Design the return spring for a flute key that is shut at rest. The key swings 11° on its hinge. Its pad covers a rim 16.8 mm across, centred 16.8 mm from the hinge, and must hold against 0.01 bar. The finger presses 12.5 mm from the hinge and should feel no more than 2 N.

The spring is anchored in a post with a 3 mm neck, on a line parallel to the hinge and 3.6 mm below it. The post will be drilled and slotted to suit your tail, which must neither turn nor creep out.

The free end pushes a peg 19.5 mm along from the post's centre. The peg points down from the hinge axis, 18° off the post's line. Its groove has a 1.2 mm core, is 1 mm wide and lies 3.5 mm from the hinge. Moisture and sweat reach the spring. 4,000 a year.

Air at 0.01 bar lifts the pad with 0.22 N. A needle spring suits the long, narrow space, and hard 301 stainless wire resists the damp.

I choose 0.8 mm wire. Bending over 19.8 mm, its rate is 3EI/L³ = 1.5 N/mm. Set 1.4 mm beyond the peg, it presses the pad with 1.5 × 1.4 × 3.7 / 16.8 = 0.46 N. Wire of 0.7 mm at the same set would give 0.27 N, too close to the limit.

The key's swing adds 0.7 mm, so the finger feels about 0.9 N at the end. Stress there is about 1,240 MPa, which is high even for hard wire, so the set should not be increased.

The tail is hammered flat for 1 mm, to 1.57 × 0.32 mm, and tapers back to round: a wedge for the post's slot. The wire runs straight through the neck, curves gently over 9 mm and ends 1.2 mm past the peg's centre, so that it stays hooked.

The program draws the spring unhooked, as it is made. Hooked, it lies only 0.12 mm off the tail's line at the peg, and a spring made to that shape would not press the pad at all. The curve is therefore bent further, so that the unhooked wire stands 1.52 mm off the line there, which gives the 1.4 mm set.

The part in CadQuery (millimetres):

```python
"""D sharp spring, drawn unhooked, as it is made.

The origin is on the spring's line at the post's centre; x runs toward the peg, and +y is the way the spring pushes it.
Hooked, the wire is held 1.4 mm back from this shape at the peg.
"""

from math import cos, radians, tan
import cadquery as cq

NECK_D = 3
D_WIRE = 0.8
D_SPAN = 19.5
D_PRELOAD = 1.4  # unhooked, the spring stands this far beyond its place on the peg
SPRING_DROP, SPRING_TAIL, SPRING_CURVE, SPRING_TIP = 3.6, 1.3, 9, 1.2
FLAT_L, FLAT_THICK, FLAT_WIDE, FLAT_TAPER = 1, 0.4, 1.96, 1.2  # the hammered tail: its length, then in wire diameters
D_PEG_ANGLE = 18  # between the peg and the post's line
GROOVE_D = 1.2


def spring_bow(wire, peg_angle):
    """How far the peg's groove holds a spring off its line."""
    return SPRING_DROP * tan(radians(peg_angle)) - (GROOVE_D + wire) / 2 / cos(radians(peg_angle))


def spring_path(start, wire, span, peg_angle):
    """Straight through the post, curved toward +y, and straight again past the peg, D_PRELOAD beyond where its groove holds the wire."""
    knee = cq.Vector((NECK_D + SPRING_CURVE) / 2, 0)
    leg = cq.Vector(span, spring_bow(wire, peg_angle) + D_PRELOAD) - knee
    arc_end = knee + leg.normalized() * (SPRING_CURVE / 2)
    tip = knee + leg + leg.normalized() * SPRING_TIP
    return (
        cq.Workplane("XY")
        .moveTo(start, 0)
        .lineTo(NECK_D / 2, 0)
        .tangentArcPoint((arc_end.x, arc_end.y), relative=False)
        .lineTo(tip.x, tip.y)
    )


wire = D_WIRE
span = D_SPAN
peg_angle = D_PEG_ANGLE

round_from = FLAT_L + FLAT_TAPER * wire - SPRING_TAIL
piece = (
    cq.Workplane("YZ", origin=(round_from, 0, 0))
    .circle(wire / 2)
    .sweep(spring_path(round_from, wire, span, peg_angle))
)

flat = cq.Face.makePlane(FLAT_THICK * wire, FLAT_WIDE * wire).outerWire()
ring = cq.Wire.makeCircle(wire / 2, cq.Vector(0, 0, 0), cq.Vector(0, 0, 1))
sections = [(flat, -SPRING_TAIL), (flat, FLAT_L - SPRING_TAIL), (ring, round_from)]
tail = cq.Solid.makeLoft(
    [section.moved(cq.Location(cq.Plane.named("YZ", (x, 0, 0)))) for section, x in sections],
    True,
)

result = piece.union(cq.Workplane(obj=tail))
```
